Design the ball and shank at the foot of a caravan tug's tower. If it breaks, the caravan drops.

From the ball's centre, z up: the cup and its retaining ring are made for a ball of 34, and the ring's opening is about 30 across at z = 8. The tower ends in a flat steel collar at z = 30, 23 thick, with an M16 thread right through. Four finger screws, 8 thick, come in at z = 17 and must be able to grip the shank at a diameter of 22, to hold the tower upright. The tower tilts by 11 degrees.

The ball pushes sideways with up to 2.63 kN, in any direction, and carries 2.94 kN. It must be tightened into the collar with a spanner and stay tight. It runs in grease; the shank gets rain. 1,000 a year.

The weakest place is in the relief groove, just below the thread, at z = 33.15. If the shoulder gave no help, the side load would bend it with 2,630 × 0.03315 = 87 N m. The groove there is 13 across, so the stress would be 87,000 / 216 = 403 MPa. Mild steel would yield. Heat-treated 42CrMo4 of this thickness yields at about 750 MPa, 1.9 times as much.

The relief, 4.15 wide, lets the thread run out, so that the 22 mm shoulder pulls flat against the collar. It then takes most of the bending. Square inside corners, with the radius of 0.2 that a sharp tool leaves, would nearly treble the stress in the groove, and a load that comes from every side could start a crack there. Both corners therefore have a radius of 1, which raises it only about 1.8 times. At the shoulder this radius is 15 across, and the collar's thread is only 13.8 inside. The collar's designer is therefore asked for a countersink 16 across at the thread's mouth, or the shoulder wouldn't seat. The M16 thread is 20 long with the relief and stays inside the collar. Thread locker keeps it from unscrewing when the tower turns.

The neck is 22 across, as the finger screws need. Just below the collar two flats, 19 apart and 10 high, take the spanner. A small flat at the ball's lower pole leaves a pocket for grease.

It is turned from bar that is already heat-treated, so no later hardening distorts the ball. The flats are milled last, before zinc plating.

The part in build123d (millimetres):

```python
"""Ball stud."""

import math
from build123d import *

BALL_Z = 191
BALL_R = 17
NECK_D, NECK_AF, STUD_THREAD, STUD_L = 22, 19, 16, 20
COLLAR_Z = 221
UP = (Align.CENTER, Align.CENTER, Align.MIN)
SIDES = (1, -1)


def contour(points):
    """A closed outline; a third number reaches that point along an arc of this radius, clockwise if positive."""
    with BuildSketch() as flat:
        with BuildLine():
            for a, b in zip(points, points[1:] + points[:1]):
                RadiusArc(a[:2], b[:2], b[2]) if len(b) > 2 else Line(a[:2], b[:2])
        make_face()
    face = flat.face()
    return face if face.normal_at().Z > 0 else -face


NECK_Z, STUD_Z = math.sqrt(BALL_R**2 - NECK_D**2 / 4), COLLAR_Z - BALL_Z
BALL_FLAT = 5  # radius of the flat at its pole, a pocket for grease
STUD_BALL_END = [(BALL_FLAT, -math.sqrt(BALL_R**2 - BALL_FLAT**2)), (NECK_D / 2, NECK_Z, -BALL_R)]
STUD_RELIEF_D, STUD_RELIEF_W, STUD_RELIEF_R = 13, 4.15, 1  # the radius needs a countersink 16 across in the collar
STUD_THREAD_END = [(STUD_THREAD / 2 - 1.5, STUD_Z + STUD_L), (STUD_THREAD / 2, STUD_Z + STUD_L - 1.5), (STUD_THREAD / 2, STUD_Z), (NECK_D / 2, STUD_Z)]
FLATS_Z = STUD_Z - 10

with BuildPart() as stud:
    revolve(Plane.XZ * contour([(0, STUD_BALL_END[0][1])] + STUD_BALL_END + STUD_THREAD_END[::-1] + [(0, STUD_Z + STUD_L)]), Axis.Z)
    with BuildSketch(Plane.XY.offset(STUD_Z)):
        Circle(STUD_THREAD)
        Circle(STUD_RELIEF_D / 2, mode=Mode.SUBTRACT)
    extrude(amount=STUD_RELIEF_W, mode=Mode.SUBTRACT)
    groove = stud.faces().filter_by(GeomType.CYLINDER).sort_by(SortBy.AREA)[0]
    fillet(groove.edges().filter_by(GeomType.CIRCLE), STUD_RELIEF_R)  # against fatigue cracks
    with Locations([(s * (NECK_AF / 2 + 5), 0, FLATS_Z) for s in SIDES]):  # spanner flats
        Box(10, NECK_D, STUD_Z - FLATS_Z, align=UP, mode=Mode.SUBTRACT)

result = stud.part
```
